The hot chamber of a sintering furnace is walled with light insulating board. One side wall needs a hard face toward the heat, through which three live heater stems pass.

Datum: the chamber's front end and its mid-height.
- Space: 430 mm long and 330 mm high, between the floor and roof plates; the board lies behind.
- Two carbon bolts, M8 with 28 mm flanges, hold it to the board at mid-height, 110 and 330 mm from the front.
- Stems, 35 mm across, 90 mm below mid-height, at 101, 231 and 361 mm when cold.
- When hot, the wall shifts against the stems: up by 1.3 mm, and back by 1.0, 2.1 and 3.1 mm.
- At least 4 mm of air round each stem, cold and hot; 41 V.
- 2,000 °C in vacuum, nitrogen or argon. Carries nothing.
- Annual need: 20.

At 2,000 °C beside carbon board, graphite is the plain choice: it stays solid, does not react with the board and cuts easily. A 3 mm plate is enough, since it carries only itself. It is cut on a router in one clamping.

The plate is 427 x 327 mm and stands back 1.5 mm on every edge. Graphite grows about 4 millionths per degree, so the height takes 2.6 of its 3 mm. The length grows by 3.4 mm, more than its 3 mm, but the wall behind grows too, by about 3.5 mm.

Plate and stems conduct, so the holes must never touch. They are 48 mm wide and placed where the stems stand at half heat: 100.5, 230 and 359.4 mm from the front, 90.7 mm below the middle. The shift then splits evenly between cold and hot. The worst gap, at the third stem when cold, is 4.7 mm. Two 8.5 mm holes take the bolts.

CAD program (OpenSCAD, mm):

```openscad
// Right liner. As drawn, x runs down from mid-height and y runs back from the chamber's front end.
// The constants in y count from a point 160 mm (ZONE_Y) ahead of that end.

$fn = 96;

SHEET = 2;
ROD_OFFSET = 16;
ZONE_Y = 160;
ZONE_LENGTH = 430;
ZONE_HALF = 165;
FELT = 30;
LINER = 3;
LINER_GAP = 1.5;
FOIL = 0.4;
INNER_HALF = ZONE_HALF + LINER;                 // from the chamber's middle to the hot face of the inner felt board
OUTER_HALF = INNER_HALF + FELT + FOIL;
CASING_HALF = OUTER_HALF + FELT;                // inside the sheet
CASING_OUT = CASING_HALF + SHEET;
FELT_HOLE = 8.5;
FELT_BOLT_Y = [270, 490];
CROSS_BAR = [420, 40, 15];
RUNNER = [30, 6];
RUNNER_SCREW_Y = 138;
LEDGE_V = -(CASING_OUT + CROSS_BAR[2] + RUNNER[1]);
LOOP_Y = [245, 375, 505];
FEED_V = -90;
FEED_Y = [for (y = LOOP_Y) y + ROD_OFFSET];
GROWTH = 0.0082;                                // the hot casing grows away from the runners' screws
SLEEVE_D = 46;
EPS = 0.01;

function tenth(x) = round(10 * x) / 10;

// y, v: in line with the stems at half heat
FEED_HOLES = [for (y = FEED_Y) [
    y - tenth(GROWTH * (y - RUNNER_SCREW_Y) / 2),
    FEED_V - tenth(GROWTH * (FEED_V - LEDGE_V) / 2)
]];

module holes(d, places, depth) {
    for (p = places)
        translate([p[0], p[1] - ZONE_Y, -EPS])
            cylinder(d = d, h = depth + 2 * EPS);
}

// A wall of one layer, with its hot face on z = 0; it stands back all round by the gap.
module zone_wall(half, thick, gap = 0) {
    difference() {
        translate([-(half - gap), gap, 0])
            cube([2 * (half - gap), ZONE_LENGTH - 2 * gap, thick]);
        holes(FELT_HOLE, [for (y = FELT_BOLT_Y) [0, y]], thick);
        holes(SLEEVE_D + 2, [for (p = FEED_HOLES) [-p[1], p[0]]], thick);
    }
}

zone_wall(ZONE_HALF, LINER, gap = LINER_GAP);
```
